- Stops air leaking in between a robot vacuum's chassis and its fan unit, on the suction side; 500 Pa across it.
- Datum: fan axis.
- Lower face: top of an upright chassis wall, 2.2 mm thick. Its outside is a half circle of 37.5 mm radius behind the axis, with straight sides running to a front edge 52.5 mm ahead; front corners 5 mm radius.
- Upper face: flat plastic plate that overhangs the wall by 1 mm.
- Gap between the faces: 1.0 mm, set by screw posts elsewhere.
- Keep clear of an air port in the plate, 64 mm wide, whose front edge is 48.1 mm ahead of the axis.
- Fine dust, no oil. Stays shut for the robot's life. 100,000 a year.

Two mouldings meet here over a loop about 280 mm long, and neither will be flat to a tenth. Foam takes that up without bending the plate. I take 1.5 mm foam and squeeze it to the 1.0 mm gap, a third of its thickness, so a local error of 0.2 mm still leaves it compressed.

The ring is 3.3 mm wide: 0.6 mm past the wall outside and 0.5 mm inside. It therefore covers the wall's top even when it is laid slightly off. Its inner edge stays 1.7 mm clear of the port. The shape is flat, so it is die-cut in one piece, with no joint in the ring to leak.

The part in CadQuery (millimetres):

```python
"""Plenum gasket. The fan axis stands at x = 0, y = 92; front is toward -y, and the lower face lies at z = 0."""

import cadquery as cq

FAN_Y = 92
PLENUM_R = 37.5
PLENUM_Y = 39.5


def plenum_plan(inset=0):
    r = PLENUM_R - inset
    front = PLENUM_Y + inset
    corner = 5 - inset
    return (
        cq.Workplane("XY")
        .moveTo(r, FAN_Y)
        .threePointArc((0, FAN_Y + r), (-r, FAN_Y))
        .lineTo(-r, front + corner)
        .tangentArcPoint((corner, -corner))
        .lineTo(r - corner, front)
        .tangentArcPoint((corner, corner))
        .close()
    )


def make_plenum_gasket():
    thickness = 1.5
    opening = plenum_plan(2.7).extrude(thickness)
    return plenum_plan(-0.6).extrude(thickness).cut(opening)


result = make_plenum_gasket()
```
